Design the ring that joins a SCARA's outer arm to the circular spline of its elbow reducer. Datum: the elbow axis and the spline's upper face, z = 0.

Below, the spline is 85 mm in diameter and exposed for 6 mm. It has sixteen M4 threads on a 77 mm circle, the first at 11.25°, and an O-ring of 69.5 mm mean diameter in its face. Twelve M4 cap heads, 7 mm wide on a 102 mm circle, turn round the spline; their tops lie 2 mm below its face. Above, the arm's underside is at z = 19, with a recess 105 mm wide and 2 mm deep. Eight M5 screws come down through it on a 95 mm circle, the first at 22.5°. A 4 mm dowel at 0° on that circle stands 8 mm into the arm. The arm's O-ring has a 67.5 mm mean diameter.

An oval cam, 62.2 mm long, must pass through the middle. Peak torque is 72 N m, static tilting moment about 42 N m. Grease inside; 200 a year.

Everything here is concentric, and the reducer needs good alignment, so I turn the ring from 6061-T6 and then drill it.

A rim 3 mm high fits round the spline's outside. That leaves the bore free to be 64 mm, enough for the 62.2 mm cam. The rim is 90 mm across outside, so the turning heads pass 2.5 mm outside it and 2 mm below the flat underside. The top is 104.98 mm in diameter and centres in the arm's recess.

The heads of the sixteen M4 screws into the spline sink 10 mm into 7.5 mm counterbores, which leaves a plain land from 65 to 69.5 mm for the upper O-ring. The M5 threads are blind; their core holes stop 5.6 mm above the main lower face. The dowel is pressed into a blind hole 8 mm deep.

At 72 N m each M5 screw position takes about 190 N sideways and each M4 position 117 N. The joints can carry that by friction.

The model, in build123d:

```python
"""Elbow collar. Here z = 0 is the arm's underside, 19 mm above the spline's face from which the brief measures."""

import math
from typing import NamedTuple
from build123d import *

DOWN = (0, 0, -1)
PITCH = {3: 0.5, 4: 0.7, 5: 0.8, 6: 1, 8: 1.25, 12: 1.75, 16: 2}
CLEARANCE = {3: 3.4, 4: 4.5, 5: 5.5, 6: 6.6, 8: 9}
COUNTERBORE = {3: 6, 4: 8, 5: 9.5, 6: 11, 8: 14}
CLOSE_FIT = 0.02
EDGE = 0.5  # lead-in on turned and bored edges


class Holes(NamedTuple):
    """Like holes: their mouths, the way in, diameter and depth; pitch if tapped, depth of a counterbore, size of a countersink, stock if reamed."""
    at: list
    way: tuple
    d: float
    depth: float
    pitch: float = 0
    blind: bool = False
    bore: tuple = (0, 0)
    sink: float = 0
    ream: float = 0


def clear(size, at, way, depth, bore=0, sunk=False):
    return Holes(at, way, CLEARANCE[size], depth, bore=(COUNTERBORE[size], bore) if bore else (0, 0), sink=2.24 * size * sunk)


def tapped(size, at, way, depth, blind=False, pitch=0):
    return Holes(at, way, size, depth, pitch or PITCH[size], blind)


def reamed(d, at, way, depth, blind=False):
    return Holes(at, way, d, depth, blind=blind, sink=d + 2 * EDGE, ream=0.2 if d < 13 else 0.5)


def polar(r, angle):
    return r * math.cos(math.radians(angle)), r * math.sin(math.radians(angle))


def circle_of(d, count, z, x=0):
    """A bolt circle that straddles the x axis."""
    return [(x + u, v, z) for u, v in (polar(d / 2, (k + 0.5) * 360 / count) for k in range(count))]


class Reducer(NamedTuple):
    """A hat-type strain wave unit; z runs from the face on the link toward the motor."""
    d: float
    ring: float
    height: float
    spline_d: float
    cup_d: float
    link_pilot: float
    mouth: float
    outer_circle: float
    inner_circle: float
    screw: int


J2_UNIT = Reducer(110, 24, 30, 85, 61, 86, 66, 102, 77, 4)
SPLINE_SCREWS = 16
SPIGOT_H = 2
PILOT_RIM_H = 3
COLLAR_DOWEL = (4, 16)
DOWEL_IN = 8
COLLAR_D, COLLAR_H = 105, 19
COLLAR_BORE, COLLAR_RIM_D, COLLAR_CIRCLE, COLLAR_SINK = 64, 90, 95, (7.5, 10)  # the wave generator passes this bore, 62.2 over its long axis
COLLAR_OUTSIDE = [(COLLAR_RIM_D, -COLLAR_H - PILOT_RIM_H, -COLLAR_H), (COLLAR_D - CLOSE_FIT, -COLLAR_H, SPIGOT_H)]
COLLAR_INSIDE = [(J2_UNIT.spline_d, -COLLAR_H - PILOT_RIM_H, -COLLAR_H), (COLLAR_BORE, -COLLAR_H, SPIGOT_H)]
COLLAR_SPLINE_HOLES = clear(4, circle_of(J2_UNIT.inner_circle, SPLINE_SCREWS, SPIGOT_H), DOWN, COLLAR_H + SPIGOT_H)._replace(bore=COLLAR_SINK)
COLLAR_SEATS = tapped(5, circle_of(COLLAR_CIRCLE, 8, SPIGOT_H), DOWN, 13, True)
COLLAR_DOWEL_HOLE = reamed(COLLAR_DOWEL[0], [(COLLAR_CIRCLE / 2, 0, SPIGOT_H)], DOWN, COLLAR_DOWEL[1] - DOWEL_IN, True)
ON_FLOOR = (Align.CENTER, Align.CENTER, Align.MIN)


def drill(*groups):
    """Cuts groups of holes in the part that is being built. A blind thread has three pitches of core hole under it, a blind reamed hole a millimetre."""
    for g in groups:
        with Locations(*[Plane(p, z_dir=g.way) for p in g.at]):
            Cylinder(g.d / 2, g.depth, align=ON_FLOOR, mode=Mode.SUBTRACT)
            if g.blind:
                Cylinder((g.d - g.pitch - g.ream) / 2, g.depth + (3 * g.pitch or 1), align=ON_FLOOR, mode=Mode.SUBTRACT)
            if g.bore[0]:
                Cylinder(g.bore[0] / 2, g.bore[1], align=ON_FLOOR, mode=Mode.SUBTRACT)
            if g.sink:
                with Locations((0, 0, -0.6)):
                    Cone(g.sink / 2 + 0.6, g.d / 2, (g.sink - g.d) / 2 + 0.6, align=ON_FLOOR, mode=Mode.SUBTRACT)


def outline(points, plane=Plane.XY):
    """A sketch through corners (x, y) or (x, y, radius)."""
    with BuildSketch(plane) as s:
        with BuildLine():
            Polyline(*[p[:2] for p in points], close=True)
        make_face()
        for x, y, r in (p for p in points if len(p) > 2):
            fillet(s.vertices().sort_by_distance((x, y, 0))[0], r)
    return s.sketch


def spun(points, mode=Mode.ADD):
    revolve(outline(points, Plane.XZ), Axis.Z, mode=mode)


def stepped(steps, side):
    """Radii and heights along steps (d, from, to), with a lead-in on each edge that stands out; a fourth size bevels the upper one. side is 1 outside, -1 in a bore."""
    points = []
    for k, (d, z0, z1, *bevel) in enumerate(steps):
        for z, way, near, edge in ((z0, 1, steps[k - 1:k] if k else [], EDGE), (z1, -1, steps[k + 1:k + 2], max([EDGE, *bevel]))):
            proud = not near or side * (d - near[0][0]) > 2 * EDGE
            points += [(d / 2 - side * edge, z), (d / 2, z + way * edge)][::way] if proud else [(d / 2, z)]
    return points


def turned(outside, inside):
    spun(stepped(outside, 1) + stepped(inside, -1)[::-1])


with BuildPart() as p:
    turned(COLLAR_OUTSIDE, COLLAR_INSIDE)
    drill(COLLAR_SPLINE_HOLES, COLLAR_SEATS, COLLAR_DOWEL_HOLE)

result = p.part
```
